- Carries solvent to six spray nozzles in the front half of a gun washer's tank.
- Datum: centre of the feed block; x sideways, y to the front, z up.
- Feed: a 10 mm hollow bolt along y at x = 0, with its outlet at y = 35. It clamps the piece between seats whose inner faces are at y = 27 and 43.
- Nozzles: each on a welded boss of 16 mm diameter. One pair sprays straight up from x = ±120, y = 76; one pair inward from about z = 200; one pair inward and down from about z = 350.
- Ends: each arm's open end is shut by a welded stainless cap, 1.5 mm thick.
- Tank inside: ±201 by 159 mm up to z = 51, then ±242 by 187, widening evenly to ±271 by 216 at z = 355. The lid is at z = 400. The piece goes in from above.
- 7 bar, paint solvent.
- 1,000 a year.

One bent tube can link all six nozzles without joints in the flow, so I make a wide U whose arms climb the tank's front corners. Square stainless tube, 16 x 16 x 2 mm, fits between the bolt's seats and gives the bosses flat ground. At 7 bar its walls see about 15 MPa, bending and tension together.

From the middle each arm turns 45 degrees towards its corner, runs flat past the upward nozzle, slopes up over the ledge and then rises. The tank's corner leans about 8 degrees along its diagonal, so the arm leans 7 to follow it. The last 75 mm bends inward, which aims the top nozzle 38 degrees down.

Every bend has a 48 mm radius, three times the tube's depth, to keep the section from collapsing. The ports are 10.5 mm holes through one wall only, all on straight lengths and drilled in a jig after bending. A 10.5 mm hole through both walls takes the bolt.

The part in CadQuery (millimetres):

```python
"""Front manifold."""

import math
import cadquery as cq

Z = cq.Vector(0, 0, 1)
TUBE = 16
TUBE_WALL = 2
TUBE_R = 2
TUBE_BEND = 48
BLOCK_L = 42
RING_T = 1
SEAT_L = 5
PORT_HOLE = 10.5
TUBE_Y = BLOCK_L / 2 + RING_T + SEAT_L + TUBE / 2
MIDDLE_RUN, FLAT_RUN, SLOPE_RISE, UPRIGHT, TIP, LEAN = 79, 100, 92, 215, 75, 7
DIAGONAL = cq.Vector(1, 1, 0).normalized()
ARM = [cq.Vector(MIDDLE_RUN, TUBE_Y, 0)]
for run, rise in (
    (FLAT_RUN, 0),
    (SLOPE_RISE / math.sin(math.radians(45)), 45),
    (UPRIGHT, 90 - LEAN),
    (TIP, 135 - LEAN),
):
    angle = math.radians(rise)
    ARM.append(ARM[-1] + (DIAGONAL * math.cos(angle) + Z * math.sin(angle)) * run)
PORT_RUNS = (58, 85, 110, 58)  # along each length of an arm
FRONT_PORTS = (0, 2, 3)


def arm_port(leg):
    """A plane on an arm's face that looks inward: x along the arm, z out of the face."""
    along = (ARM[leg + 1] - ARM[leg]).normalized()
    out = along.cross(Z.cross(DIAGONAL))
    return cq.Plane(ARM[leg] + along * PORT_RUNS[leg] + out * (TUBE / 2), along, out)


path = cq.Wire.makePolygon([cq.Vector(0, TUBE_Y, 0), *ARM]).fillet(TUBE_BEND)
profile = (
    cq.Sketch()
    .rect(TUBE, TUBE)
    .vertices()
    .fillet(TUBE_R)
    .reset()
    .rect(TUBE - 2 * TUBE_WALL, TUBE - 2 * TUBE_WALL, mode="s")
)
tube = cq.Workplane("YZ", origin=(0, TUBE_Y, 0)).placeSketch(profile).sweep(path)

for leg in FRONT_PORTS:
    tube = tube.cut(
        cq.Workplane(arm_port(leg)).circle(PORT_HOLE / 2).extrude(-(TUBE_WALL + 1))
    )

tube = tube.mirror("YZ", union=True)
tube = tube.cut(
    cq.Workplane("XZ", origin=(0, TUBE_Y, 0))
    .circle(PORT_HOLE / 2)
    .extrude(TUBE / 2 + 1, both=True)
)

result = tube
```
